A robot charges through an inductive receiver that looks out of its front panel. Something has to hold the receiver at the right height on the floor plate.

- Receiver with heat sink: 110 wide, 84 high, 1 kg. Its centre must be 48 mm above the floor plate.
- Its flat back has four M4 threads at 90 x 60 mm around the centre, and a plug 13 x 11 mm on the vertical centreline, 22 mm above the centre.
- The floor plate has two M5 threads, 70 mm apart, 19 mm behind the receiver's back. They are reached from above.
- A drive unit begins 39 mm behind the back, and a wheel runs 5 mm beside the receiver. On the other side the foot of a scanner stand, 3 mm high on the floor plate, ends 1 mm short of the receiver's edge.
- Knocks up to 30 N in any direction.
- Dry, indoors. 60 a year.

The receiver offers only its back and the floor only its top, so an angle joins them. I make it from 2 mm S235, laser-cut, bent once and zinc-plated.

The back is 110 mm wide, no wider than the receiver, which keeps it clear of the wheel and of the scanner stand. It rises 90 mm, from the floor to the receiver's top edge, and has four 4.5 mm holes at 90 x 60 mm.

The foot points away from the receiver, where a screwdriver can reach it from above. At 30 mm long it leaves 9 mm to the drive unit. Its two 5.5 mm holes are 19 mm from the back.

A 20 mm hole lets the plug pass; the plug's diagonal is 17 mm.

A 30 N knock at the receiver's centre bends the sheet near the fold by 30 x 48 = 1,440 N mm. With a section modulus of 73 mm³ that is 20 MPa.

CAD program (FreeCAD, mm):

```python
"""Receiver bracket. The back lies on z = 0 and the foot stands up; y is the height from the middle of the receiver."""

import math

import FreeCAD as App
import Part
from FreeCAD import Vector

SIDES = (-1, 1)  # both ways from the middle
CLEAR = {3: 3.4, 4: 4.5, 5: 5.5, 6: 6.6}
FLOOR_Z, FLOOR_T = 22, 5
BASE = FLOOR_Z + FLOOR_T
BRACKET_SHEET = 2
RECEIVER_Z = 75
RECEIVER_SIZE = (110, 84, 38)
RECEIVER_SCREWS = (90, 60)
RECEIVER_GLAND, RECEIVER_FOOT, RECEIVER_FOOT_SCREWS = 22, 30, (70, 19)


def grid(dx, dy, at=(0, 0)):
    return [(at[0] + i * dx / 2, at[1] + j * dy / 2) for i in SIDES for j in SIDES]


def pair(x, y=0):
    return [(-x, y), (x, y)]


def bent_section(foot, floor, top, thickness, radius, x):
    """The section of bent sheet, across x: the foot stands up at y = floor, and the back runs along z = 0 to y = top."""
    outer = radius + thickness
    cy, cz = floor + outer, outer  # the middle of the bend

    def point(y, z):
        return Vector(x, y, z)

    def bend(r):
        """Three points round the bend, from the foot to the back."""
        d = r * math.sqrt(0.5)
        return [point(cy - r, cz), point(cy - d, cz - d), point(cy, cz - r)]

    edges = [
        Part.makeLine(point(floor, foot), point(floor, cz)),
        Part.Arc(*bend(outer)).toShape(),
        Part.makeLine(point(cy, 0), point(top, 0)),
        Part.makeLine(point(top, 0), point(top, thickness)),
        Part.makeLine(point(top, thickness), point(cy, thickness)),
        Part.Arc(*bend(radius)[::-1]).toShape(),
        Part.makeLine(point(floor + thickness, cz), point(floor + thickness, foot)),
        Part.makeLine(point(floor + thickness, foot), point(floor, foot)),
    ]
    return Part.Face(Part.Wire(edges))


def drill(places, diameter, way=Vector(0, 0, 1)):
    """Cutters through the sheet, each from a place on its outer skin."""
    return [Part.makeCylinder(diameter / 2, BRACKET_SHEET + 2, Vector(*p) - way, way) for p in places]


floor = BASE - RECEIVER_Z
section = bent_section(RECEIVER_FOOT, floor, RECEIVER_SIZE[1] / 2, BRACKET_SHEET, BRACKET_SHEET, -RECEIVER_SIZE[0] / 2)
bracket = section.extrude(Vector(RECEIVER_SIZE[0], 0, 0))

holes = drill([(x, y, 0) for x, y in grid(*RECEIVER_SCREWS)], CLEAR[4])
holes += drill([(0, RECEIVER_GLAND, 0)], 20)
holes += drill([(x, floor, RECEIVER_FOOT_SCREWS[1]) for x, _ in pair(RECEIVER_FOOT_SCREWS[0] / 2)], CLEAR[5], Vector(0, 1, 0))

result = bracket.cut(holes)
Part.show(result)
```
